Sheets and boards up to 6.35 mm thick are pushed by hand along this guide, which keeps them square as they enter a laminator; it must slide sideways along the feed table and lock. From the table's top and the front face of its downturned lip, the lip is 19 mm deep with a slot centred 11.5 mm down; an M3 thumb screw goes through the slot, and the nut behind it has a 3 mm wide, 5 mm high tongue that comes forward 24 mm to the screw's left. A clear guard crosses the table 202 mm back, its edge 10.5 mm up. Expect 20 N of side push, indoor use and 2,000 pieces a year.

Squareness has to come from the table itself, so the guide hangs over the front lip. Its front leg, 71 mm wide, lies flat against the lip and sets the fence at right angles to it.

It is one piece of 1.5 mm DC01 steel, laser cut, folded and painted black. Thin sheet matters because the work slides partly on the guide and partly on the table. The fence stands 7.5 mm above the table and runs 194 mm from front to back. The guide ends 198 mm behind the lip's face, 4 mm short of the guard, so the two never meet as it slides.

The leg reaches 20.5 mm down, past the slot. It has a 3.4 mm hole for the screw and a 4.5 × 5.5 mm window for the tongue, whose play leaves room for paint. The fence's top corners are rounded by 3 mm for the hands.

CAD program (CadQuery, mm):

```python
"""Feed guide.

z = 0 is the table's top, x = 0 the table's middle; the front face of the table's lip is at y = -85, and +y runs back toward the guard.
NIP_Z, TABLE_Z and SLOT_Z are heights above the bench.
"""

import cadquery as cq

NIP_Z = 179
TABLE_Z = NIP_Z - 3  # the table's top, 3 below the height at which the laminator's two rollers meet
TABLE_FRONT = -85
GUIDE_T = 1.5
SLOT_Z = 164.5
GUIDE_X, GUIDE_W, GUIDE_BACK, GUIDE_LIP, FENCE_H = -307, 74, 113, 22, 7.5
THUMB_X = -255
NUT_T = 3
TONGUE_X = -279
TONGUE_W = 5

# plate with the lip bent down at the front
plate = (
    cq.Workplane("YZ", origin=(GUIDE_X + 3, 0, 0))
    .moveTo(TABLE_FRONT - GUIDE_T, GUIDE_T - GUIDE_LIP)
    .lineTo(TABLE_FRONT - GUIDE_T, -GUIDE_T)
    .tangentArcPoint((TABLE_FRONT + GUIDE_T, GUIDE_T), relative=False)
    .lineTo(GUIDE_BACK, GUIDE_T)
    .lineTo(GUIDE_BACK, 0)
    .lineTo(TABLE_FRONT + GUIDE_T, 0)
    .tangentArcPoint((TABLE_FRONT, -GUIDE_T), relative=False)
    .lineTo(TABLE_FRONT, GUIDE_T - GUIDE_LIP)
    .close()
    .extrude(GUIDE_W - 3)
)

# fence bent up along the side
fence = (
    cq.Workplane("XZ", origin=(0, GUIDE_BACK, 0))
    .moveTo(GUIDE_X, FENCE_H)
    .lineTo(GUIDE_X, 2 * GUIDE_T)
    .tangentArcPoint((GUIDE_X + 2 * GUIDE_T, 0), relative=False)
    .lineTo(GUIDE_X + 5, 0)
    .lineTo(GUIDE_X + 5, GUIDE_T)
    .lineTo(GUIDE_X + 2 * GUIDE_T, GUIDE_T)
    .tangentArcPoint((GUIDE_X + GUIDE_T, 2 * GUIDE_T), relative=False)
    .lineTo(GUIDE_X + GUIDE_T, FENCE_H)
    .close()
    .extrude(GUIDE_BACK - TABLE_FRONT - 4)
    .faces(">Z")
    .edges("|X")
    .fillet(3)
)

# holes in the lip for the thumbscrew and the tongue
holes = (
    cq.Workplane("XZ", origin=(0, TABLE_FRONT, 0))
    .moveTo(THUMB_X, SLOT_Z - TABLE_Z)
    .circle(1.7)
    .moveTo(TONGUE_X, SLOT_Z - TABLE_Z)
    .rect(NUT_T + 1.5, TONGUE_W + 0.5)
    .extrude(GUIDE_T)
)

result = plate.union(fence).cut(holes)
```
